- This part turns a syringe plunger's stroke into the motion of two lift arms in a toy.
- Datum: the plunger's axis, level; the part stands square to it. The base it travels over is 11.5 mm below; a window 20 mm wide along its middle leaves room for what hangs lower.
- Arms: 2.5 mm thick, mid-planes 23.75 mm either side. Each turns on a 15 mm disc, followed by a washer; both are 2.5 mm thick with an 8.8 × 2.7 mm slot.
- Plunger: rubber piston 12.7 mm across, a 12.2 mm rigid disc behind it, thumb pad 15 mm across. The pad lies against the part's front face.
- Two caps, 28 mm wide and 2.5 mm thick, lie 9 mm above and below the axis. Each has a slot 16.2 mm wide, shared with a second plate ahead of the pad.
- A push of 20 N arrives through the caps' slots, a pull of 12 N through the pad.
- 30,000 a year; no glue or tools.

The plunger comes with its pad moulded on, so either the plate is split or the plunger is threaded through it. A closed hole keeps the plate whole. At 14 × 12.4 mm it passes the rigid disc and squeezes the rubber piston by 0.3 mm, while the 15 mm pad still overlaps it by 1.3 mm above and below.

It is cut by laser from 2.5 mm MDF, with the pivots in the same outline. A tongue 8.6 mm wide at each end takes disc and washer, and its 5 mm neck holds an O-ring.

Tabs 16 mm wide pass the caps and carry rubber rings. Outside the caps the plate grows from 18 to 22 mm high. These shoulders pass the caps with 0.6 mm each side and clear the base by 0.5 mm. The caps' own slots keep them central, with 0.1 mm each side of the tabs.

Each arm takes 10 N, 15.75 mm outside the tab's edge. At the hole, 10.6 mm of plate and tab carries this at 14 MPa.

CAD program (CadQuery, mm):

```python
"""Axle plate. Carries the short arms; the caps lie between its shoulders.

Drawn lying flat: the plunger's axis is Z, the front face looks to +Z, and +Y is up in use.
"""

import cadquery as cq

THIN = 2.5
RUN = 0.2  # gap a side between faces that guide each other
CLEAR = 0.6  # gap between faces that only pass each other
RING_HIGH = 2.0
NOTCH, TAB_HEAD, TAB_ROUND = 0.8, 2.5, 1.5
O_CORD = 3.0
PIN_TIP = 2.0
TONGUE_WIDE, TONGUE_NECK = 8.6, 5.0
BASE_TOP = 14.5
NOSE_Y = 25.0
AXIS_Z = 26.0
CARRIAGE_HALF = AXIS_Z - BASE_TOP - THIN
TAB_WIDE = 16.0
CAP_WIDE = 28.0
PLUNGER_HOLE = (14.0, 12.4)  # closed all round; the plunger is threaded through it, piston first
SHOULDER_HIGH = 2.0
LONG_Y = NOSE_Y + RUN + THIN / 2
SHORT_Y = LONG_Y - THIN - RUN
AXLE_HALF = SHORT_Y - THIN / 2 - RUN
SIDES = (-1, 1)


def necked(wide, neck, low, high, tip, radius):
    """A strip along +y, narrowed from low to high and rounded at its tip."""
    half = [
        (wide / 2, -1),
        (wide / 2, low),
        (neck / 2, low),
        (neck / 2, high),
        (wide / 2, high),
        (wide / 2, tip),
    ]
    return (
        cq.Workplane("XY")
        .polyline(half + [(-x, y) for x, y in reversed(half)])
        .close()
        .extrude(THIN / 2, both=True)
        .edges("|Z and >Y")
        .fillet(radius)
    )


def tab():
    """A tab with a notch on each edge for its ring."""
    high = THIN + RING_HIGH
    return necked(TAB_WIDE, TAB_WIDE - 2 * NOTCH, THIN, high, high + TAB_HEAD, TAB_ROUND)


def tongue(grip, wide, neck):
    """A tongue along +y that passes grip and carries an O-ring beyond it."""
    return necked(wide, neck, grip, grip + O_CORD, grip + O_CORD + PIN_TIP, 1.2)


shoulder = AXLE_HALF - CAP_WIDE / 2 - CLEAR
plate = cq.Workplane("XY").box(2 * AXLE_HALF, 2 * CARRIAGE_HALF, THIN)

shoulder_block = (
    cq.Workplane("XY")
    .box(shoulder, 2 * (CARRIAGE_HALF + SHOULDER_HIGH), THIN)
    .edges("|Z")
    .fillet(1.5)
)
for side in SIDES:
    plate = plate.union(shoulder_block.translate((side * (AXLE_HALF - shoulder / 2), 0, 0)))

carriage_tab = tab().translate((0, CARRIAGE_HALF, 0))
for turn in (0, 180):
    plate = plate.union(carriage_tab.rotate((0, 0, 0), (0, 0, 1), turn))

# The two tongues that carry a bearing disc and a toothed washer each.
axle_tongue = tongue(2 * THIN + 2 * RUN, TONGUE_WIDE, TONGUE_NECK).translate((0, AXLE_HALF, 0))
for turn in (90, 270):
    plate = plate.union(axle_tongue.rotate((0, 0, 0), (0, 0, 1), turn))

plunger_hole = cq.Workplane("XY").slot2D(*PLUNGER_HOLE).extrude(THIN, both=True)

result = plate.cut(plunger_hole)
```
